Inside a foam model aeroplane, this part lines up the two carbon rods that join the wing panels and anchors the latch that holds each panel on. Measured from the rear rod's axis, the rear rod is 5.9 mm in diameter, and the front rod, 7.9 mm, lies 77 mm forward and 3.5 up; both slide through by hand. Each latch is a springy arm, 10 × 3.4 mm in section, whose middle lies 94 forward and 0.7 up. It enters 10 mm deep from its side, and its 3 mm lug rests 17 mm from the centre plane, with a 2.5 × 8 tapping screw 5.6 above the rear rod's axis. Servo leads cross 53 forward and 1 below that axis. In a pull-out the wings lift with 58 N together. The fuselage halves close round the part; 1,500 are needed yearly.

Four holes must stay in line with one another, so they belong in one piece. Every feature runs straight from side to side, and the part is a single section, 34 mm long. PLA printed on end, with the guides upright, gives round bores without support.

The rod guides are 8.2 and 6.2 mm, which leaves 0.3 mm of play, with 1.5 mm walls and 0.4 mm lead-ins. The rods carry the bending from panel to panel; the frame only passes their lift on to the foam.

The latch socket is 10.3 × 3.7 mm and runs right through, so one opening takes both arms. Above it a 5.6 mm boss has a 2 mm pilot hole, where each screw bites 5 mm past the lug.

A 1.5 mm web ties the guides together. It sits 2.5 mm above the rear rod's axis, so the servo leads pass underneath.

The part in build123d (millimetres):

```python
"""Centre frame. x runs forward from the wing's trailing edge, y left from the centre plane, z up from the wing's flat underside.
The rear rod's axis, from which the brief measures, is at x = 63, z = 7."""

from typing import NamedTuple
from build123d import *

PLAY = 0.2  # on the diameter of a sliding tube
PRINTED_PLAY = 0.3  # on the diameter of a printed socket
MOUTH = 0.6  # lead-in chamfer of a bore
BOSS_D = 5.6
PILOT_D = 2
ROOT_Y = 66
RIB_T = 2


class Spar(NamedTuple):
    """A carbon sleeve moulded into a panel, and the joiner that slides into it."""
    x: float
    z: float
    d: float
    joiner: float  # the sleeve's bore; the joiner is ground a tenth under it
    end: float  # y of the sleeve's outer end
    reach: float  # y of the joiner's end
    saddles: tuple  # where the mould cradles the sleeve; at the last a pin holds it down


MAIN_SPAR = Spar(140, 10.5, 9, 8, 338, 260, (201, 329))
REAR_SPAR = Spar(63, 7, 7, 6, 590, 190, (80, 120, 217, 400, 576))


class Latch(NamedTuple):
    """A barbed arm, held by one screw, that springs down behind a root rib. The top of the rib's window stops its lift."""
    x: float
    z: float  # of the rib's edge that the barb catches
    arm: float  # thickness
    barb: float
    lift: float
    height: float  # over the catching edge, where the screw holds it
    catch: float  # y of the barb's face
    nose: float  # from there to the tip


LATCH_W = 10
WING_LATCH = Latch(157, 6, 3.4, 1.2, 1.6, 9.2, ROOT_Y + RIB_T + 0.5, 7)
LATCH_SCREW_Z = 6.6
FRAME_W, FRAME_WALL, FRAME_WEB_Z = 34, 1.5, 9.5
LEAD_IN = 0.4
LEFT = Vector(0, 1, 0)
SIDES = {"right": -1, "left": 1}


def side_view(y=0.0):
    """x forward, y up; it faces the right wing."""
    return Plane.XZ.offset(-y)


def rod(d, start, way, length):
    return Solid.make_cylinder(d / 2, length, Plane(start, z_dir=way))


def mouth(d, start, way, size=MOUTH):
    """The lead-in of a bore that runs this way."""
    return Solid.make_cone(d / 2 + size, d / 2, size, Plane(start, z_dir=way))


def frame_section(y, grow=0.0):
    """Guides for both joiners, and a socket and screw boss for the latches, on one web."""
    latch = WING_LATCH
    with BuildSketch(side_view(y)) as sketch:
        for spar in (MAIN_SPAR, REAR_SPAR):
            with Locations((spar.x, spar.z)):
                Circle((spar.joiner + PLAY) / 2 + FRAME_WALL + grow)
        with Locations(((latch.x + REAR_SPAR.x) / 2, FRAME_WEB_Z)):
            Rectangle(latch.x - REAR_SPAR.x, FRAME_WALL + 2 * grow)
        with Locations((latch.x, latch.z + latch.arm / 2)):
            Rectangle(LATCH_W + PRINTED_PLAY + 2 * (FRAME_WALL + grow), latch.arm + PRINTED_PLAY + 2 * (FRAME_WALL + grow))
        with Locations((latch.x, latch.z + LATCH_SCREW_Z)):
            Circle(BOSS_D / 2 + grow)
            Rectangle(BOSS_D + 2 * grow, BOSS_D / 2, align=(Align.CENTER, Align.MAX))
    return sketch.sketch


latch, spars = WING_LATCH, (MAIN_SPAR, REAR_SPAR)
with BuildPart() as frame:
    extrude(frame_section(0), amount=FRAME_W / 2, both=True)
    add([rod(spar.joiner + PLAY, (spar.x, -FRAME_W, spar.z), LEFT, 2 * FRAME_W) for spar in spars], mode=Mode.SUBTRACT)
    add([mouth(spar.joiner + PLAY, (spar.x, side * FRAME_W / 2, spar.z), -LEFT * side, LEAD_IN) for spar in spars for side in SIDES.values()], mode=Mode.SUBTRACT)
    with Locations((latch.x, 0, latch.z + latch.arm / 2)):
        Box(LATCH_W + PRINTED_PLAY, FRAME_W, latch.arm + PRINTED_PLAY, mode=Mode.SUBTRACT)
    add(rod(PILOT_D, (latch.x, -FRAME_W, latch.z + LATCH_SCREW_Z), LEFT, 2 * FRAME_W), mode=Mode.SUBTRACT)

result = frame.part
```
